The front of our robot stands on two castors. Join them by a beam that rocks on a central fore-and-aft axle, so both stay on the floor.

Take the axle's centre as zero; sideways and up are positive.
- The axle has a 32 mm seat and is fixed in the beam. Its bearings leave 37 mm of length between them.
- Each castor hangs from a steel pad, 100 x 100 x 15 mm, centred 170 mm to the side, with its underside at height 0. The pad is welded to the beam.
- Below the pad, the castor swivels within a 70 mm radius; its wheels reach up to -25 mm.
- Rubber buffers, 20 mm across at the top, stand at 58 mm to each side with their tops at -35 mm. They must end the rocking at 3°.

Load on the axle: 3.1 kN, shared equally. A castor's contact point can wander 25 mm sideways. Dry indoor floor, 200 beams a year.

A single upright plate is stiff in the direction that the castors load, and needs only a profile cut. I take 20 mm S355, laser-cut, and bore the axle's seat after the pads are welded on, so welding can't pull it out of place.

The lower edge over the buffers follows from the stop angle. At 3° the buffer's outer edge, 68 mm out, is met when the beam's edge lies 31.4 mm under the axle. Further out the edge climbs to +15 mm, clear of the swivelling castor, and rests on the pad over 92 mm.

The weak spot is just inboard of the pad, where the plate is 24 mm high. With the contact point 195 mm out, 1.55 kN x 83 mm = 129 N m gives 65 MPa. At the axle the beam is 73 mm high.

CAD program (OpenSCAD, mm):

```openscad
// Castor beam.

$fn = 96;

CLEARANCE = 25;
BASE_T = 10;
DECK = CLEARANCE + BASE_T;
WHEEL_D = 200;
AXLE_Z = WHEEL_D / 2;
ARM_T = 20;
BEAM_X = 360;
SWAY = 3;
FRONT_CASTOR = [BEAM_X, 170];
CASTOR_H = 100;
PAD_W = 100;
PAD_T = 15;
AXLE_SEAT_D = 32;
BUFFER_TOP_D = 20;
BUFFER_H = 30;
BEAM_BUFFER_Y = 58;
LEAD = 0.5;
eps = 0.01;

// How far under its pivot an arm's edge lies, so that it meets a buffer at that reach after that swing.
function heel(reach, swing, high = BUFFER_H, d = BUFFER_TOP_D) =
    (AXLE_Z - DECK - high) * cos(swing) - (reach + d / 2) * sin(swing);

function unit(v) = v / norm(v);

// The arc of radius r that rounds corner p between its neighbours a and b.
function corner(a, p, b, r, steps = $fn / 4) =
    let (
        u = unit(a - p),
        v = unit(b - p),
        angle = acos(u * v),
        centre = p + unit(u + v) * r / sin(angle / 2),
        start = p + u * r / tan(angle / 2) - centre,
        from = atan2(start.y, start.x),
        sweep = (180 - angle) * sign(u.y * v.x - u.x * v.y)
    )
    [for (i = [0 : steps])
        centre + r * [cos(from + sweep * i / steps), sin(from + sweep * i / steps)]];

// A polygon; the third number rounds that corner, 0 leaves it sharp.
module rounded(points) {
    n = len(points);
    xy = [for (p = points) [p.x, p.y]];
    polygon([
        for (i = [0 : n - 1])
            each points[i][2] > 0
                ? corner(xy[(i + n - 1) % n], xy[i], xy[(i + 1) % n], points[i][2])
                : [xy[i]]
    ]);
}

// A through hole with a lead-in at each mouth.
module seat(d, t) {
    rotate_extrude()
        polygon([
            [0, -eps],
            [d / 2 + LEAD + eps, -eps],
            [d / 2, LEAD],
            [d / 2, t - LEAD],
            [d / 2 + LEAD + eps, t + eps],
            [0, t + eps]
        ]);
}

PAD_TOP = CASTOR_H + PAD_T - AXLE_Z;  // above the pivots

tip = FRONT_CASTOR[1] + PAD_W / 2 - 8;
low = heel(BEAM_BUFFER_Y, SWAY);
half = [
    [BEAM_BUFFER_Y + 18, -low, 8],
    [tip - PAD_W, PAD_TOP, 8],
    [tip, PAD_TOP, 0],
    [tip, PAD_TOP + 18, 8],
    [70, 42, 100]
];
other_half = [for (i = [len(half) - 1 : -1 : 0]) [-half[i].x, half[i].y, half[i][2]]];

difference() {
    linear_extrude(ARM_T)
        rounded(concat(half, other_half));
    seat(AXLE_SEAT_D, ARM_T);
}
```
